This piece closes a toy quadcopter from below and lets its cell in. Its rotors stand at x, y = ±80 mm; x runs aft, z up from the ground. At z = 35 it meets a frame and canopy 139.5 by 59.8 mm, arm tops 16 to 27 mm wide, 51° (front) and 55° (rear) off the long axis, a 10.6 mm camera barrel (nose) and a 3 mm lamp (tail). Pod covers start 17 mm from each rotor and under z = 26.3, screwed through at 23.5 mm. The canopy takes 1.7 mm screws at (-15.5, ±25.3) and (26.3, ±24.4). A 55 x 30 x 10 mm cell (x = 5, underside z = 22.1) and its connector drop out downward. Their door turns 180° on 2 mm pins at x = -25, z = 16.5, reaching y = ±17.7, and latches behind x = 60. A 3.2 mm post hangs from the frame over the middle of this hinge, down to z = 17.65, and keeps the pins from lifting. The door bears 3 N. A warm board fills the nose. Yearly need: 100,000.

The cell and its connector must leave downward, so the floor has a hatch from x = -26.2 to 60, 31.4 mm wide. That gives the cell 0.7 mm a side. Fences beside the hatch rise to z = 26.5 and keep the cell from sliding sideways.

The hinge pins lie in cradles under the floor. The open door can then turn a full 180° and lie flat beneath the nose. Two ledges over the hatch's rear corners stop the shut door from going in too far.

I mould it in ABS with 1 mm walls and 2° of draft on the body. The arm troughs are part of the same moulding, so each arm becomes a closed box once the arm top is on. The screw bosses run into the side walls and seat the heads at z = 33.7, which leaves 1.3 mm under the joint to clamp. Four slots, 34 x 2.8 mm, let air to the board in the nose.

CAD program (CadQuery, mm):

```python
"""Belly."""

import math
import cadquery as cq

ROTOR = 80  # each rotor axis from the middle, both ways
FRONT_ARM, REAR_ARM = 51, 55  # degrees off the long axis
SEAM = 35  # the level joint of all shells
WALL = 1.0
RIB = 0.95
DRAFT = 1.0
GAP = 0.1  # between mouldings that lie side by side
CORNERS = {"front left": (-1, -1, FRONT_ARM, 153.5, -1), "rear left": (1, -1, REAR_ARM, 25.5, 1),
           "rear right": (1, 1, REAR_ARM, 149.5, -1), "front right": (-1, 1, FRONT_ARM, 33.5, 1)}
NOSE = [(-68.5, 8), (-67, 15.5), (-57.5, 26.2), (-14.8, 29.5)]
WAIST = [(-8.8, 24.3), (-5.2, 23.5), (15, 23.5)]
TAIL = [(29.2, 29.9), (66.7, 23.8), (70.5, 19.2), (71, 10)]
BODY = NOSE + WAIST + TAIL
BLENDS = {WAIST[0]: -5, WAIST[1]: -8, WAIST[2]: -14, TAIL[1]: 6, TAIL[2]: 6}  # corner radii; hollow ones are negative
BELLY_Z, BELLY_DRAFT, BELLY_EDGE = 17, 2, 2.2
CHIN_X, CHIN_DROP, CHIN_SLOPE = -31, 0.8, 0.5  # the floor steps down under the nose
SCALLOP_OFFSET, SCALLOP_R, SCALLOP_H = 1.9, 1.4, 1.8  # where each screw's well breaks through the belly's edge
ARM = [(-16.5, 8.2, 38.3, 5.2, 41.6), (-90, 13.6, 41.8, 8.4, 44.3)]  # u, half width, shoulder z, half width of the top, top z
TROUGH_Z, TROUGH_EDGE, TROUGH_DRAFT, TROUGH_END = 26.3, 1.4, 2, -17
POD_TAIL = -23.5
PIP_R = 0.8
PIP_H = 0.5
ARM_PIP_U = -30
CRUSH = 0.09
SMALL, LARGE = (1.4, 2.7, 1.16, 1.1, 1.6), (1.7, 3.2, 1.41, 1.35, 1.9)  # thread, head, head height, pilot, clearance hole
SHELL_SCREWS = [(-15.5, 25.3), (26.3, 24.4)]  # and their mirror images
SHELL_BOSS_TIES = [(-15, 28.6), (25.2, 27.2)]  # where each boss runs into the wall
SHELL_SEAT = 33.7
SHELL_BOSS_R = 2.7
SHELL_WELL_R = 1.7
BATTERY = (55, 30, 10)
BAY_PLAY = 0.7
STOP_POST_R, STOP_POST_X = 1.6, -25  # the frame's post, which keeps the door's hinge in its cradles
FENCE_X = (-23.5, 30)
FENCE_Z = 26.5
VENT_PITCH = 5.5
VENT = (2.8, 15)
NOSE_VENTS = (-46, 4, 34)
ARM_VENT_AT, ARM_VENT = (-46, 4.2), (16, 4.4)  # two slots side by side in each trough
HINGE_X, HINGE_Z, PIN_D, PIN_L, PIN_PLAY = STOP_POST_X, 16.5, 2, 2.2, 0.3  # under the floor, so that the open door lies flat on the chin and can't lever on its pins
CRADLE_Z, CRADLE_END = HINGE_Z - (PIN_D + PIN_PLAY) / 2 - RIB, 1.5
HATCH_END = 60
HATCH_Y = BATTERY[1] / 2 + BAY_PLAY
DOOR_GAP = 0.2
HATCH_FRONT = HINGE_X - PIN_D / 2 - DOOR_GAP
STOP_POST_PLAY = 0.4  # round the post's end, in a notch of the hatch's front edge
LEDGE = (2, 5.5)  # the shut door lies under one at each rear corner
LAMP_X = 66.3
LAMP_D = 3
LAMP_L = 5.2
LAMP_FLANGE = (3.8, 1)
BEZEL_X = -65.6
BEZEL_R = 5.3
BEZEL_FLANGE = 14
BEZEL_RIB_Y, BEZEL_RIB_L = 6.3, 7  # two ribs in each shell pinch the flange and back it


def tan(degrees):
    return math.tan(math.radians(degrees))


def both_sides(half):
    return [(x, -y) for x, y in half] + half[::-1]


def body_plan(inset, z):
    """The edges of the body's outline at height z, each moved inward by inset, with its corners blended."""
    corners = [cq.Vector(x, y, z) for x, y in both_sides(BODY)]
    bends = []
    for before, here, after in zip(corners[-1:] + corners, corners, corners[1:] + corners[:1]):
        a, b = (cq.Vector(0, 0, 1).cross(way).normalized() for way in (here - before, after - here))
        r = BLENDS.get((here.x, abs(here.y)), inset)
        centre = here + (a + b) * (r / (1 + a.dot(b)))
        bends.append([centre - way * (r - inset) for way in (a, (a + b).normalized(), b)])
    edges = []
    for (start, middle, end), following in zip(bends, bends[1:] + bends[:1]):
        if start != end:
            edges.append(cq.Edge.makeThreePointArc(start, middle, end))
        edges.append(cq.Edge.makeLine(end, following[0]))
    return edges


def drafted(low, high):
    """A solid between two level outlines, with flat walls between their lines and cones between their arcs."""
    faces = [cq.Face.makeFromWires(cq.Wire.assembleEdges(edges)) for edges in (low, high)]
    for a, b in zip(low, high):
        if a.geomType() == "LINE":
            corners = [a.startPoint(), a.endPoint(), b.endPoint(), b.startPoint()]
            faces.append(cq.Face.makeFromWires(cq.Wire.makePolygon(corners, close=True)))
        else:
            centre = a.arcCenter()
            start = a.startPoint() - centre
            if start.cross(a.positionAt(0.5) - centre).z < 0:
                start = a.endPoint() - centre
            cone = cq.Solid.makeCone(
                a.radius(), b.radius(), b.startPoint().z - a.startPoint().z,
                cq.Vector(0, 0, 0), cq.Vector(0, 0, 1), math.degrees(a.Length() / a.radius()),
            )
            place = cq.Location(centre, cq.Vector(0, 0, 1), math.degrees(math.atan2(start.y, start.x)))
            faces += [f for f in cone.moved(place).Faces() if f.geomType() == "CONE"]
    return cq.Solid.makeSolid(cq.Shell.makeShell(faces))


def peg(x, y, r, z0, z1, angle=DRAFT):
    """A round boss or core pin of radius r at its free end z1, rooted at z0."""
    height = abs(z1 - z0)
    root, way = cq.Vector(x, y, z0), cq.Vector(0, 0, math.copysign(1, z1 - z0))
    if angle:
        return cq.Solid.makeCone(r + height * tan(angle), r, height, root, way)
    return cq.Solid.makeCylinder(r, height, root, way)


def rib(x0, x1, y0, y1, z0, z1, angle=0.5):
    """A rib or pad of the given sizes at its free end z1, rooted at z0."""
    spread = 2 * abs(z1 - z0) * tan(angle)
    return (
        cq.Workplane("XY", origin=((x0 + x1) / 2, (y0 + y1) / 2, z0))
        .rect(abs(x1 - x0) + spread, abs(y1 - y0) + spread)
        .extrude(z1 - z0, taper=angle)
    )


def plate(points, y):
    """A profile of points (x, z), drawn to y on both sides."""
    return cq.Workplane("XZ").polyline(points).close().extrude(y, both=True)


def across(x, points):
    """A section square to x through points (y, z)."""
    return cq.Wire.makePolygon([cq.Vector(x, y, z) for y, z in points], close=True)


def pod_place(corner):
    """Where a pod's own u and v lie in the aircraft."""
    sx, sy, angle, *_ = CORNERS[corner]
    return cq.Location(cq.Vector(sx * ROTOR, sy * ROTOR, 0), cq.Vector(0, 0, 1), math.degrees(math.atan2(sy * tan(angle), sx)))


def arm_row(u):
    """Half width, shoulder height, half width of the top and top height of an arm at u."""
    share = (u - ARM[0][0]) / (ARM[1][0] - ARM[0][0])
    return [a + (b - a) * share for a, b in zip(ARM[0][1:], ARM[1][1:])]


def trough(t=0.0):
    """An arm's lower half, with its end cut at the joint to the pod cover."""
    sections = []
    for u in (TROUGH_END + 1, ARM[1][0]):
        half = arm_row(u)[0] - t
        low = half - (SEAM - TROUGH_Z) * tan(TROUGH_DRAFT)
        side = [(half, SEAM), (low, TROUGH_Z + TROUGH_EDGE + 0.4 * t), (low - TROUGH_EDGE + 0.6 * t, TROUGH_Z + t)]
        sections.append(across(u, side + [(-y, z) for y, z in side[::-1]]))
    return cq.Solid.makeLoft(sections, True).cut(trough_end(-GAP).val())


def trough_end(gap=0.0):
    """All that lies outboard of the slightly leaning joint between trough and pod cover."""
    x, z0, z1 = TROUGH_END + gap, TROUGH_Z - 1, SEAM + 1
    return plate([(x - (z1 - z0) * tan(DRAFT), z0), (30, z0), (30, z1), (x, z1)], 20)


def belly_tub(floor, t):
    z = floor + t
    tub = drafted(body_plan(t + (SEAM - z) * tan(BELLY_DRAFT), z), body_plan(t, SEAM))
    return cq.Workplane(obj=tub).faces("<Z").edges().fillet(BELLY_EDGE - t)


def belly_body(t=0.0):
    x, z, rise = CHIN_X - t / 4, BELLY_Z - CHIN_DROP + t, 6
    body = (
        belly_tub(BELLY_Z - CHIN_DROP, t)
        .intersect(plate([(-80, z - 1), (x - 1 / CHIN_SLOPE, z - 1), (x + rise / CHIN_SLOPE, z + rise), (-80, z + rise)], 40))
        .union(belly_tub(BELLY_Z, t))
    )
    arm = trough(t)
    return cq.Workplane(obj=body.val().fuse(*[arm.moved(pod_place(corner)) for corner in CORNERS]).clean())


def mirrored(points):
    return [(x, side * y) for x, y in points for side in (1, -1)]


def nose_notch():
    return cq.Workplane("YZ", origin=(NOSE[0][0] - 0.9, 0, SEAM)).circle(BEZEL_R + GAP).extrude(2.6)


def bezel_ribs(root):
    """Two ribs from the floor to the seam, each with a slot that is a little tight on the camera holder's flange."""
    grip, lead_in = (WALL - CRUSH) / 2, 0.4
    slot = [(grip + lead_in, -0.5), (grip + lead_in, 0), (grip, 1.5 * lead_in), (grip, BEZEL_FLANGE / 2 + GAP / 2)]
    slot = plate([(BEZEL_X - WALL / 2 + x, SEAM - z) for x, z in slot + [(-x, z) for x, z in slot[::-1]]], BEZEL_FLANGE)
    return [rib(NOSE[0][0], BEZEL_X + BEZEL_RIB_L, side * BEZEL_RIB_Y - RIB / 2, side * BEZEL_RIB_Y + RIB / 2, root, SEAM).cut(slot) for side in (1, -1)]


def lamp_rib(root):
    """It holds the lamp by its flange, and stands between its legs."""
    return rib(LAMP_X - 1.5, TAIL[-1][0], -RIB / 2, RIB / 2, root, SEAM)


def lamp_room():
    place = cq.Workplane("YZ", origin=(LAMP_X - GAP / 2, 0, SEAM))
    flange = place.circle((LAMP_FLANGE[0] + GAP) / 2).extrude(LAMP_FLANGE[1] + GAP, combine=False)
    return place.circle((LAMP_D + GAP) / 2).extrude(LAMP_L, combine=False).union(flange)


def door_ledges(z0, z1):
    return [rib(HATCH_END - LEDGE[0], HATCH_END + 1.2, way * (HATCH_Y - LEDGE[1]), way * (HATCH_Y + 1.2), z0, z1, 0) for way in (1, -1)]


def shell_wells():
    wells = []
    for centre, tie in zip(mirrored(SHELL_SCREWS), mirrored(SHELL_BOSS_TIES)):
        mouth = cq.Vector(*centre) + (cq.Vector(*tie) - cq.Vector(*centre)).normalized() * SCALLOP_OFFSET
        wells += [peg(*centre, SHELL_WELL_R, BELLY_Z - 1, SHELL_SEAT, 0.5), peg(mouth.x, mouth.y, SCALLOP_R, BELLY_Z - 1, BELLY_Z + SCALLOP_H, 5)]
    return wells


def slot_plan(centre, tie, r, z):
    """The edges of a slot of radius r from centre to tie, at height z."""
    a, b = cq.Vector(*centre, z), cq.Vector(*tie, z)
    along = (b - a).normalized() * r
    side = cq.Vector(0, 0, 1).cross(along)
    return [
        cq.Edge.makeLine(a - side, b - side),
        cq.Edge.makeThreePointArc(b - side, b + along, b + side),
        cq.Edge.makeLine(b + side, a + side),
        cq.Edge.makeThreePointArc(a + side, a - along, a - side),
    ]


def tied_boss(centre, tie, r, z0, z1):
    """A boss that runs into the wall beside it."""
    return drafted(slot_plan(centre, tie, r + (z1 - z0) * tan(0.5), z0), slot_plan(centre, tie, r, z1))


def make_belly():
    """The lower body with the battery hatch and the four arm troughs."""
    floor = BELLY_Z + WALL / 2
    fittings = lamp_rib(floor)
    for centre, tie in zip(mirrored(SHELL_SCREWS), mirrored(SHELL_BOSS_TIES)):
        fittings = fittings.union(tied_boss(centre, tie, SHELL_BOSS_R, floor, SEAM))
    for bezel_rib in bezel_ribs(floor - CHIN_DROP):
        fittings = fittings.union(bezel_rib)
    fittings = fittings.intersect(belly_body(WALL / 2))

    belly = belly_body().cut(belly_body(WALL)).union(fittings)

    # the hatch, with a fence along each side of the cell, two cradles for the door's pins and two ledges for its end
    seat = (PIN_D + PIN_PLAY) / 2
    for way in (1, -1):
        belly = belly.union(rib(*FENCE_X, way * (HATCH_Y + GAP), way * (HATCH_Y + GAP + RIB), floor, FENCE_Z))
        belly = belly.union(rib(HINGE_X - seat - RIB, HINGE_X + seat + RIB, way * HATCH_Y, way * (HATCH_Y + PIN_L + CRADLE_END), floor, CRADLE_Z, 0))
    for ledge in door_ledges(floor, BELLY_Z + 2 * WALL + GAP):
        belly = belly.union(ledge)
    belly = belly.cut(rib(HATCH_FRONT, HATCH_END, -HATCH_Y, HATCH_Y, BELLY_Z - 1, BELLY_Z + WALL + GAP, 0))
    belly = belly.cut(peg(STOP_POST_X, 0, STOP_POST_R + STOP_POST_PLAY, BELLY_Z - 1, BELLY_Z + WALL + GAP, 0))
    belly = belly.cut(
        cq.Workplane("XZ", origin=(HINGE_X, 0, HINGE_Z + seat))
        .slot2D(4 * seat, 2 * seat, 90)
        .extrude(HATCH_Y + PIN_L, both=True)
    )

    belly = belly.cut(
        cq.Workplane("XY", origin=(NOSE_VENTS[0], 0, BELLY_Z - CHIN_DROP))
        .rarray(VENT_PITCH, 1, NOSE_VENTS[1], 1)
        .slot2D(NOSE_VENTS[2], VENT[0], 90)
        .extrude(WALL)
    )
    for corner in CORNERS:
        for u, v in mirrored([ARM_VENT_AT]):
            vent = cq.Workplane("XY", origin=(u, v, TROUGH_Z)).slot2D(*ARM_VENT).extrude(WALL)
            belly = belly.cut(cq.Workplane(obj=vent.val().moved(pod_place(corner))))
    for corner, (*_, sense) in CORNERS.items():
        if sense < 0:
            belly = belly.union(peg(ARM_PIP_U, 0, PIP_R, TROUGH_Z, TROUGH_Z - PIP_H, 20).moved(pod_place(corner)))

    belly = belly.cut(nose_notch()).cut(lamp_room())
    for well in shell_wells():
        belly = belly.cut(well)
    for x, y in mirrored(SHELL_SCREWS):
        belly = belly.cut(peg(x, y, LARGE[4] / 2, SHELL_SEAT - 1, SEAM, 0))
    for corner in CORNERS:
        belly = belly.cut(peg(POD_TAIL, 0, SMALL[4] / 2, TROUGH_Z - 1, TROUGH_Z + 2, 0).moved(pod_place(corner)))
    return belly


result = make_belly()
```
